Job: hold the lower end of a robot's cable bundle exactly on its turning axis, so that the bundle twists instead of swinging. The upper end turns ±170° about 0.2 m higher up.

The base casting offers two bosses, 16 mm across at their faces, facing down, at y +88 and −88 mm from the axis, each with an M6 thread 14 mm deep. Their faces are the datum level. The base's sheet floor lies 38 mm below them. The bundle is held by a split rubber grommet made for a 30 mm hole in thin plate; its neck is 5 mm long. From there the cables turn off to the rear, so leave that side open.

The heaviest load is a hand pull of 100 N while the harness is laid. Enclosed and dry. 1,000 a year.

A flat strip across both bosses does the job. It is laser-cut from 4 mm S235, which suits the grommet's 5 mm neck.

The 30 mm hole sits midway between two 6.6 mm screw holes, 176 mm apart. Round the hole the strip widens to 50 mm, which leaves 10 mm of steel on each side. From there it tapers to 10 mm radius ends, which reach 2 mm past the bosses' faces, and keeps out of the cables' way to the rear.

The hole is also the weakest section. A pull of 100 N at mid-span gives 100 × 176 / 4 = 4,400 Nmm. On 20 × 4 mm of steel that is about 83 MPa, a third of the yield strength. The strip hangs under the bosses and takes up only 4 mm of the 38 mm above the floor, plus the screw heads. It is tumbled, so that no burr cuts the rubber, and painted.

CAD program (build123d, mm):

```python
"""Loom bridge."""

import math
from collections import namedtuple
from functools import cache
from build123d import *

Bearing = namedtuple("Bearing", "bore outside width")
STOCK = 3
CLEAR = {3: 3.4, 4: 4.5, 5: 5.5, 6: 6.6, 8: 9, 10: 11, 12: 13.5, 16: 18.5}
CORE_GROMMET = Bearing(20, 30, 5)
BRIDGE_SHEET = 4
BRIDGE_SCREWS = [(0, -88), (0, 88)]


def polar(radius, angle, about=(0, 0)):
    return about[0] + radius * math.cos(math.radians(angle)), about[1] + radius * math.sin(math.radians(angle))


def heading(a, b):
    return math.degrees(math.atan2(b[1] - a[1], b[0] - a[0]))


O = (0, 0)


def hull(*rounds):
    """The face that a band round circles (x, y, radius) encloses, taken anticlockwise."""
    pairs = list(zip(rounds, rounds[1:] + rounds[:1]))
    ways = [heading(a, b) - math.degrees(math.acos((a[2] - b[2]) / math.dist(a[:2], b[:2]))) for a, b in pairs]
    edges = []
    for (a, b), way, after in zip(pairs, ways, ways[1:] + ways[:1]):
        edges.append(Edge.make_line(polar(a[2], way, a), polar(b[2], way, b)))
        edges.append(Edge.make_three_point_arc(*[polar(b[2], way + (after - way) % 360 * k / 2, b) for k in range(3)]))
    return Face(Wire(edges))


def pad(shape, start, end, draft=0, edge=0, on=Plane.XY, mode=Mode.ADD):
    """Extrudes a sketch between two levels of a plane; it narrows by the draft, and its far edge is rounded."""
    way = 1 if end > start else -1
    shape = Pos(0, 0, start) * (shape if shape.normal_at().Z * way > 0 else -shape)
    with BuildPart() as lump:
        extrude(shape, abs(end - start), taper=draft)
        if edge:
            fillet(lump.faces().sort_by(Axis.Z)[-(way > 0)].edges(), edge)
    add(on * lump.part, mode=mode)


def spun(profile):
    """A solid of revolution through (radius, z) or (radius, z, chamfer)."""
    points = []
    for before, corner, after in zip(profile[-1:] + profile, profile, profile[1:] + profile[:1]):
        here = Vector(corner[0], 0, corner[1])
        points += [here + (Vector(p[0], 0, p[1]) - here).normalized() * corner[2] for p in (before, after)] if len(corner) > 2 else [here]
    return Solid.revolve(Face(Wire.make_polygon(points)), 360, Axis.Z)


def turned(profile, at=(O,), on=Plane.XY, mode=Mode.ADD):
    solid = spun(profile)
    add([on * Pos(*p) * solid for p in at], mode=mode)


def bored(at, mouth, *steps, on=Plane.XY, lead=0):
    """Holes from a face through steps (diameter, down to level); what stands just proud of the face goes too."""
    way = 1 if steps[0][1] > mouth else -1
    r = steps[0][0] / 2
    rim = [(r + lead, mouth - way * STOCK), (r + lead, mouth), (r, mouth + way * lead)] if lead else [(r, mouth - way * STOCK)]
    wall = [p for (d, z), (after, _) in zip(steps, [*steps[1:], (0, 0)]) for p in ((d / 2, z), (after / 2, z))]
    turned([(0, mouth - way * STOCK), *rim, *wall], at, on, Mode.SUBTRACT)


@cache
def make_loom_bridge():
    """Holds the loom on axis 1, just above the floor."""
    with BuildPart() as part:
        for at in BRIDGE_SCREWS:
            pad(hull((0, 0, CORE_GROMMET.outside / 2 + 10), (*at, 10)), -BRIDGE_SHEET, 0)
        bored([O], 0, (CORE_GROMMET.outside, -BRIDGE_SHEET))
        bored(BRIDGE_SCREWS, 0, (CLEAR[6], -BRIDGE_SHEET))
    return part.part


result = make_loom_bridge()
```
